Design the port-side weight of a small underwater vehicle. It should weigh at least 0.65 kg in water and sit as low as possible.

It lies against the outside of a 15 mm plastic plate. Two M6 screws come through the plate from inside, 80 mm apart and 19 mm above the plate's bottom edge, and stand 8.4 mm proud of the outer face. The vehicle stands on that edge. Other screws, which must stay in reach, have recesses in the plate whose lowest point is 38.7 mm above the edge.

The fitter trims each vehicle in a tank, so the weight must shift at least 10 mm fore and aft. For sea water, or for a customer's sensor, more things get screwed to it. Fresh and sea water; divers and ropes touch it. Thirty a year.

Weight in little height calls for steel, and 316 needs no coating in the sea. The bar is laser cut from 12 mm plate, 245 x 38 mm. That is 105 cm³, which weighs 105 x (8.0 - 1.0) = 0.74 kg in water. At 38 mm it ends just under the screw recesses, so it can stay on when those screws are undone.

Eight M6 holes run along the middle at 16 mm pitch. The two screws are five pitches apart, so the bar fits in three places: central, or 16 mm ahead or astern. The six free holes take extra weights or equipment.

The holes are tapped right through, and the screws catch 8.4 mm of thread from inside, so nothing sticks out. The ends are full half rounds, which leave no corner for a rope or hand to catch on. Laser-cut steel is sharp enough at a square edge to cut a hand or fray a rope, so the edge all round the outer face has a 1 mm radius, and all other edges are deburred.

The part in CadQuery (millimetres):

```python
"""Ballast bar. Origin in the middle of the face that lies on the plate, 19 mm above the plate's bottom edge; x runs fore and aft, y up, z outward."""

import cadquery as cq

BALLAST_LENGTH = 245
BALLAST_HEIGHT = 38
BALLAST_THICK = 12
BALLAST_EDGE = 1  # radius round the outer face, for hands and ropes; all other edges are deburred
TRIM_PITCH, TRIM_COUNT = 16, 8  # tapped holes, for shifting the bar fore and aft and for more weights in sea water
TRIM_HOLES = [(TRIM_PITCH * (k - (TRIM_COUNT - 1) / 2), 0) for k in range(TRIM_COUNT)]

bar = (
    cq.Workplane("XY")
    .slot2D(BALLAST_LENGTH, BALLAST_HEIGHT)
    .extrude(BALLAST_THICK)
    .faces(">Z")
    .edges()
    .fillet(BALLAST_EDGE)
    .faces(">Z")
    .workplane(origin=(0, 0, BALLAST_THICK))
    .pushPoints(TRIM_HOLES)
    .hole(6)
)

result = bar
```
